At the end of each drone arm, one part must hold the motor above and a landing leg below. Datum: where motor axis and arm axis cross; millimetres.
- The arm is a tube, 45 x 1, which ends 51.5 inboard. The joint is bonded and has two 3.2 mm rivets, 76 inboard, 30° either side of the lowest point.
- The leg's flange lies on a level face, 4 above the arm axis; its 24 mm body passes down through. Four M4 cap screws, heads 7 across, come from below on a 38 circle, at 45° to the arm.
- Three leads leave the arm through a rubber seal, 22 across, 8 below the arm axis.
- A fairing with a 45.2 bore slides over the bare mount from its tip, before leg and motor go on, and stops 70 inboard, short of the rivets' heads. A controller starts 24.5 outboard.
- Loads: 110 N thrust; from the leg 380 N up, or 25 N m from a sideways push.
- Wet air. 480 a year.

The whole mount must pass a 45.2 mm bore, so the part is cut from a round of 45 mm. Its spigot is turned, then the deck and channel are milled in two set-ups. 6061-T6 machines well and is anodised against the wet.

The spigot is 42.8 mm across and 32.5 mm long, with a 1.2 mm wall. Its bond sees only 25,000 / (21.4 x 4,370) = 0.27 MPa from the twist. A 2 mm web closes the arm, and a 14 mm hole in it lets the leads out behind their seal.

Beyond the web, a 2.5 mm deck carries motor and leg. Side walls stiffen it. They have full depth near the web, then slope at 25° to nothing at the tip, where the bending ends. The channel between them is 34.4 mm wide, just enough for the screw heads. The deck stops 19 mm outboard, 5.5 mm short of the controller. Its thin rim round the leg's hole is the place to watch after a hard blow.

CAD program (OpenSCAD, mm):

```openscad
/* Motor mount. A spigot in the arm tube, a web, and a deck between two sloping walls. The origin is where the motor's axis crosses the arm's; x points up, and z outward along the arm. */

$fn = 96;
eps = 0.01;

POD_RISE = 4;
M4_CLEAR = 4.5;
TUBE_D = 45;
TUBE_WALL = 1;
GLUE_GAP = 0.2;  // on the diameter
LAP_WALL = 1.2;  // the wall of each fitting that is bonded in a tube
RIVET_HOLE = 3.3;
RIVET_EDGE = 8;
RIVET_BEARINGS = [150, 210];
PLUG_D = TUBE_D - 2 * TUBE_WALL - GLUE_GAP;
PLUG_BORE = PLUG_D - 2 * LAP_WALL;
// along the arm
MOUNT_FOOT = -84;
MOUNT_WEB = -51.5;
MOUNT_WEB_T = 2;
MOUNT_END = 19;
MOUNT_DECK_T = 2.5;
MOUNT_CHANNEL = 34.4;
MOUNT_CORNER = 6.5;
MOUNT_FILLET = 4;
MOUNT_SLOPE = 25;
MOUNT_RIVET_Z = MOUNT_FOOT + RIVET_EDGE;
LEAD_HOLE_D = 14;
LEAD_HOLE_DROP = 8;
MOTOR_CIRCLE = 38;
LEG_SOCKET_D = 24;
LEG_PLAY = 0.1;
// corners (diameter, z) of the lathe profile, with its chamfers
MOUNT_OUTSIDE = [
    [PLUG_D - 2 * 0.4, MOUNT_FOOT], [PLUG_D, MOUNT_FOOT + 0.4],
    [PLUG_D, MOUNT_WEB], [TUBE_D, MOUNT_WEB], [TUBE_D, MOUNT_END]
];
MOUNT_INSIDE = [
    [0, MOUNT_END], [0, MOUNT_WEB], [PLUG_BORE, MOUNT_WEB],
    [PLUG_BORE, MOUNT_FOOT + 0.3], [PLUG_BORE + 2 * 0.3, MOUNT_FOOT]
];

// The half section of a turned piece.
module section(outside, inside) {
    polygon([for (p = concat(outside, inside)) [p[0] / 2, p[1]]]);
}

module ring(circle, count = 4, start = 45) {
    for (k = [0 : count - 1])
        rotate(start + 360 * k / count) translate([circle / 2, 0]) children();
}

// A place on a round piece with its z pointing away from the axis.
module radial(z, bearing = 0) {
    translate([0, 0, z]) rotate([0, 90, bearing]) children();
}

module rounded_rectangle(size, r) {
    offset(r = r) offset(delta = -r) square(size);
}

web = MOUNT_WEB + MOUNT_WEB_T;
under = POD_RISE - MOUNT_DECK_T;

difference() {
    rotate_extrude() section(MOUNT_OUTSIDE, MOUNT_INSIDE);

    rotate([90, 0, 0]) linear_extrude(2 * TUBE_D, center = true) {
        // above the deck
        translate([POD_RISE, web])
            rounded_rectangle([TUBE_D, 2 * TUBE_D], MOUNT_FILLET);
        // the slope of the walls
        polygon([
            [under, MOUNT_END],
            [under, MOUNT_END + eps],
            [under - TUBE_D, MOUNT_END + eps],
            [under - TUBE_D, MOUNT_END - TUBE_D / tan(MOUNT_SLOPE)]
        ]);
    }

    // the channel under it
    translate([under - TUBE_D, 0, 0]) rotate([90, 0, 90]) linear_extrude(TUBE_D)
        translate([-MOUNT_CHANNEL / 2, web])
            rounded_rectangle([MOUNT_CHANNEL, 2 * TUBE_D], MOUNT_CORNER);

    // leg socket and motor screws, through the deck
    translate([under - eps, 0, 0]) rotate([90, 0, 90]) linear_extrude(MOUNT_DECK_T + 2 * eps) {
        circle(d = LEG_SOCKET_D + LEG_PLAY);
        ring(MOTOR_CIRCLE) circle(d = M4_CLEAR);
    }

    // lead hole, through the web
    translate([-LEAD_HOLE_DROP, 0, MOUNT_WEB - eps])
        cylinder(d = LEAD_HOLE_D, h = MOUNT_WEB_T + 2 * eps);

    for (bearing = RIVET_BEARINGS)
        radial(MOUNT_RIVET_Z, bearing) cylinder(d = RIVET_HOLE, h = TUBE_D);
}
```
